A steel stop pin, 40 mm thick, rocks in a pocket in the top of a robot's base. The pocket's mouth is 126 long by 46 wide, so a 3 mm gap runs along each face of the pin. Rubber friction washers sit down in those gaps, and grit and carton scraps must be kept off them.

Design the cover for the gaps. At the mouth the pin's edges travel to 62 mm either side of centre, and the cover must not hinder them. The surrounding top is flat and painted. Measured from the mouth's centre, it is about 260 wide at 34 mm inboard and 175 wide at 58 mm outboard. Nothing passes within 150 mm above it. The pin is lifted out after a crash, past the cover. One per robot, 400 robots a year.

The cover only has to close two narrow strips and give way if the pin rubs it, so it is 2 mm NBR sheet, laser-cut and glued to the base. A flat cut piece needs no mould.

The opening is 128 by 40. Across the pin that laps 3 mm over each side of the 46 mm mouth, the whole width of each gap. The opening's edges just touch the pin's faces, and the rubber gives way there as the pin rocks or is lifted out. An opening of 42 mm would clear the pin, but it would cover only 2 of each gap's 3 mm, and fine grit could fall through the 1 mm slit along each face on to the washers. Lengthwise the opening is 1 mm longer than the mouth at each end, so the rocking pin never reaches the rubber at the ends. The ends of the mouth therefore stay open.

The outline is a trapezium, 240 wide inboard and 172 outboard, 92 deep. It follows the flat top and gives the glue a broad land around the opening. Corners are rounded to 6 mm so that they don't start to peel.

CAD program (OpenSCAD, mm):

```openscad
// Stop cover.

$fn = 96;

STOP_THICK = 40;
STOP_LIP = 63;
GASKET = 2;
eps = 0.01;

// A face through the points, with its outer corners rounded to r.
module outline(points, r) {
    offset(r = r) offset(delta = -r) polygon(points);
}

module oblong(u0, u1, v0, v1, r) {
    outline([[u0, v0], [u1, v0], [u1, v1], [u0, v1]], r);
}

difference() {
    linear_extrude(GASKET)
        outline([[-120, -34], [120, -34], [86, 58], [-86, 58]], 6);

    // the opening's long edges touch the pin's faces
    translate([0, 0, -eps])
        linear_extrude(GASKET + 2 * eps)
            oblong(-STOP_LIP - 1, STOP_LIP + 1, -STOP_THICK / 2, STOP_THICK / 2, 2);
}
```
